- Ties a robot's thin front torso skin to two upright posts at z = 640, so that it keeps its shape when leaned on.
- Datum: the robot's axis; -y is forward.
- Skin: 3 mm ABS. Its inner face lies at y = -207 on the centreline and y = -183 at x = ±122, and leans slightly with height.
- Posts: 20 mm square, centred at x = ±100, front faces at y = -120. M4 × 30 screws come through post and tray from behind and stand 7 out of the front face.
- The skin must come off and go back on many times, with no fastener visible outside.
- Hands need a way through between posts and skin. No cable runs there at this height.
- Load: a push of 90 N on the chest, shared with a second support lower down.
- 150 a year.

No screw may show, so the support is bonded to the skin and screwed to the posts from behind. ABS plate takes the same glue as the skin, and a router cuts the whole outline in one go without any tool cost.

The rib is 10 mm thick and 244 wide. Its back edge is straight and lies on both posts at y = -120. Its front edge follows the skin, less a glue line. Since the skin leans, I take the nearer of its two positions over the rib's thickness. The square edge then never pushes the skin out, and gap-filling glue takes up the rest.

A threaded hole in ABS would strip after a few removals. M4 inserts go into the back edge at x = ±100, in holes 5 across and 12 deep, and the screws reach 7 mm into them.

A window of 160 × 59 in the middle lets a hand through. It leaves 14 mm of plate in front and behind on the centreline, and 42 mm at each end round the inserts. No cable may run through the window, since its rim is closed and comes off with the skin.

CAD program (CadQuery, mm):

```python
"""Upper front former. Its origin lies on the robot's axis, halfway through the rib's thickness: z = 0 here is z = 640 on the robot."""

import math
import cadquery as cq

WALL = 3  # vacuum-formed shells
BOND = 0.15  # glue line
TORSO = [(350, 184, 183, 189, 2, 2, 0.01), (371, 179, 188, 178, 2.15, 2, 0.02), (400, 173, 198, 162, 2.45, 2.1, 0.03), (445, 170, 207, 149, 2.95, 2.2, 0.04),
         (500, 172, 210, 151, 3.1, 2.2, 0.04), (600, 180, 211, 160, 3.2, 2.2, 0.04), (700, 184, 208, 165, 3.15, 2.2, 0.04), (780, 180, 200, 165, 3.1, 2.3, 0.04),
         (850, 168, 182, 161, 2.9, 2.3, 0.04), (890, 157, 162, 156, 2.6, 2.4, 0.035), (912, 150, 150, 153, 2.5, 2.4, 0.03)]

INSERT_D = 5
INSERT_HOLE = 12
POST = 20
FRONT_X, FRONT_Y = 100, -110
FORMER_T = 10
FRONT_FORMERS = (525, 640)


def even(rows, count):
    """Rows at even steps, on curves that pass through the given ones and never overshoot them."""
    steps = [math.hypot(b[0] - a[0], max(abs(v - u) for u, v in zip(a[1:4], b[1:4]))) for a, b in zip(rows, rows[1:])]
    rates = [[(v - u) / h for u, v in zip(a, b)] for a, b, h in zip(rows, rows[1:], steps)]
    slopes = [rates[0], *([2 * p * q / (p + q) if p * q > 0 else 0 for p, q in zip(a, b)] for a, b in zip(rates, rates[1:])), rates[-1]]
    out = []
    for i in range(count):
        s, k = i * sum(steps) / (count - 1), 0
        while k < len(steps) - 1 and s > steps[k]:
            s, k = s - steps[k], k + 1
        t, h = s / steps[k], steps[k]
        out.append([(1 + 2 * t) * (1 - t) ** 2 * a + t * (1 - t) ** 2 * h * p + t * t * (3 - 2 * t) * b + t * t * (t - 1) * h * q
                    for a, b, p, q in zip(rows[k], rows[k + 1], slopes[k], slopes[k + 1])])
    return out


def outline(row, count=56):
    """Points round one section, from +y on. The taper narrows the -y half."""
    level, half, minus, plus, full_minus, full_plus, taper = row
    points = []
    for k in range(count):
        turn = 2 * math.pi * k / count
        turn += 0.13 * math.sin(4 * turn)  # closer at the corners
        u, v = -math.sin(turn), math.cos(turn)
        reach, full = (plus, full_plus) if v > 0 else (minus, full_minus)
        size = (abs(u) ** full + abs(v) ** full) ** (1 / full)
        y = reach * v / size
        lean = taper * (math.hypot(y, 8) - 8) if y < 0 else 0
        points.append(cq.Vector((half - lean) * u / size, y, level))
    return points


def sections(rows, wall=0.0, count=22):
    """The sections of a body, each moved in by wall, measured square to the skin."""
    rings = [outline(row) for row in even(rows, count)]
    out = []
    for k, ring in enumerate(rings):
        before, after, moved = rings[max(k - 1, 0)], rings[min(k + 1, count - 1)], []
        for i, point in enumerate(ring):
            along = (ring[(i + 1) % len(ring)] - ring[i - 1]).normalized()
            normal, rise = cq.Vector(along.y, -along.x, 0), after[i] - before[i]
            moved.append(point - normal * (wall * math.hypot(1, rise.dot(normal) / rise.z)))
        out.append(moved)
    return out


def closed(points):
    return cq.Wire.assembleEdges([cq.Edge.makeSpline(points, periodic=True, parameters=list(range(len(points) + 1)))])


def lofted(rings):
    return cq.Solid.makeLoft([closed(ring) for ring in rings])


z = FRONT_FORMERS[1]
edge, x = FRONT_Y - POST / 2, FRONT_X
torso = lofted(sections(TORSO, WALL + BOND))


def reach(u):
    """How far the former can go to the front at x = u and stay inside the shell on both its faces."""
    reaches = []
    for level in (z - FORMER_T / 2, z + FORMER_T / 2):
        line = cq.Edge.makeLine(cq.Vector(u, 0, level), cq.Vector(u, -300, level))
        reaches.append(max(-v.Y for v in line.intersect(torso).Vertices()))
    return min(reaches)


half = x + 22
rim = [(half * k / 8, -reach(half * k / 8)) for k in range(-8, 9)]
depth = abs(rim[10][1] - edge)

rib = (
    cq.Workplane("XY", origin=(0, 0, -FORMER_T / 2))
    .moveTo(*rim[0])
    .spline(rim[1:], includeCurrent=True)
    .lineTo(half, edge)
    .lineTo(-half, edge)
    .close()
    .extrude(FORMER_T)
)

window = (
    cq.Workplane("XY")
    .box(2 * x - 40, depth - 28, FORMER_T + 2)
    .edges("|Z")
    .fillet(10)
    .translate((0, edge - depth / 2, 0))
)

# A blind hole in from the back edge, with the drill's point
drilled = (
    cq.Workplane("XY")
    .polyline([(0, edge + 1), (INSERT_D / 2, edge + 1), (INSERT_D / 2, edge - INSERT_HOLE), (0, edge - INSERT_HOLE - 0.3 * INSERT_D)])
    .close()
    .revolve(360, (0, 0, 0), (0, 1, 0))
)

result = (
    rib.cut(window)
    .cut(drilled.translate((-x, 0, 0)))
    .cut(drilled.translate((x, 0, 0)))
)
```
